This part is the hollow screw that squeezes a rubber seal onto the cable in an explosion-proof gland. The cable, up to 20 mm thick, runs through it and may bend sharply where it comes out.

Measured from the mouth of the gland's barrel, which is 34.5 mm across: an M32 x 1.5 inside thread runs 13 mm deep and is run out by 13.8 mm; a smooth 30.4 mm bore follows. The screw pushes a loose flat ring, 30 mm outside, 21 mm bore. It must be able to push the ring's near face to 16 mm deep, and must stop there against the barrel.

Fitters use a 35 mm open spanner and up to 30 N m. With the screw home, no more than 8 mm may stand outside the barrel. It lives outdoors in salt and oil. We need 20,000 a year.

The thread can go only 13 mm deep, but the ring has to reach 16 mm. So the screw ends in a plain tip, 29 mm across and 3 mm long, which enters the smooth bore with 0.7 mm to spare all round.

I turn it from 34.925 mm hexagon bar in leaded brass C360, which fits the spanner as it comes, and nickel plate it. The head is 4.5 mm thick and is also the stop. A 2 mm undercut below it lets the threading tool run out.

The bore is 24 mm, 2 mm clear of the largest cable all round, and its outer mouth is rounded 3 mm to spare a bent sheath. At 30 N m the thrust is about 30/(0.2 x 0.032) = 4.7 kN. The tip's face, 24.8 to 28.2 mm after its chamfers, has 142 mm² and bears on the ring at 33 MPa.

The part in OpenSCAD (millimetres):

```openscad
// Pressure nut, the hollow screw. z = 0 is the head's outer face and z runs into the barrel, whose mouth is at z = HEX_T with the screw home.

$fn = 96;

PRESSURE_D = 32;  // M32 x 1.5, on the nut and in the barrel
PRESSURE_L = 13;
LEAD_IN = 1;  // chamfer at the tip of an outside thread, and depth of its undercut
UNDERCUT_W = 2;  // below the head, where the threading tool runs out
FLATS = 34.925;  // 1 3/8 inch bar, for a 35 spanner
CORNERS = 38;
HEX_T = 4.5;
HEX_BEVEL = 15;
BARREL_D = 34.5;
RIM_CHAMFER = 0.4;
TIP_D = 29;
TIP_L = 3;
TIP_Z = HEX_T + PRESSURE_L;
NUT_L = TIP_Z + TIP_L;
NUT_BORE = 24;
MOUTH_R = 3;
eps = 0.01;

function bevel_depth(face, corners) = (corners - face) / 2 * tan(HEX_BEVEL);

// A hexagon on z = 0 with its corners turned off, bevelled on both sides down to a round face.
module hexagon(flats, corners, face, thick) {
    bevel = bevel_depth(face, corners);
    intersection() {
        rotate_extrude()
            polygon([
                [0, 0], [face / 2, 0], [corners / 2, bevel],
                [corners / 2, thick - bevel], [face / 2, thick], [0, thick]
            ]);
        translate([0, 0, -eps])
            linear_extrude(thick + 2 * eps)
                circle(r = flats / 2 / cos(30), $fn = 6);
    }
}

// A cylinder on the axis, with a chamfer at its upper end.
module rod(d, start, end, chamfer) {
    translate([0, 0, start])
        cylinder(d = d, h = end - start - chamfer);
    translate([0, 0, end - chamfer])
        cylinder(d1 = d, d2 = d - 2 * chamfer, h = chamfer);
}

// The bore, with its bell mouth at z = 0 and a chamfer at the tip.
module bore() {
    r = NUT_BORE / 2;
    rotate_extrude()
        polygon(concat(
            [[0, -eps], [r + MOUTH_R, -eps]],
            [for (a = [270:-3:180]) [r + MOUTH_R + MOUTH_R * cos(a), MOUTH_R + MOUTH_R * sin(a)]],
            [
                [r, NUT_L - RIM_CHAMFER], [r + RIM_CHAMFER, NUT_L],
                [r + RIM_CHAMFER, NUT_L + eps], [0, NUT_L + eps]
            ]
        ));
}

difference() {
    union() {
        hexagon(FLATS, CORNERS, BARREL_D, HEX_T);
        // Undercut, pressure thread and tip
        cylinder(d = PRESSURE_D - 2 * LEAD_IN, h = TIP_Z - LEAD_IN);
        rod(PRESSURE_D, HEX_T + UNDERCUT_W, TIP_Z, LEAD_IN);
        rod(TIP_D, HEX_T, NUT_L, RIM_CHAMFER);
    }
    // The bell mouth spares the sheath of a bent cable
    bore();
}
```
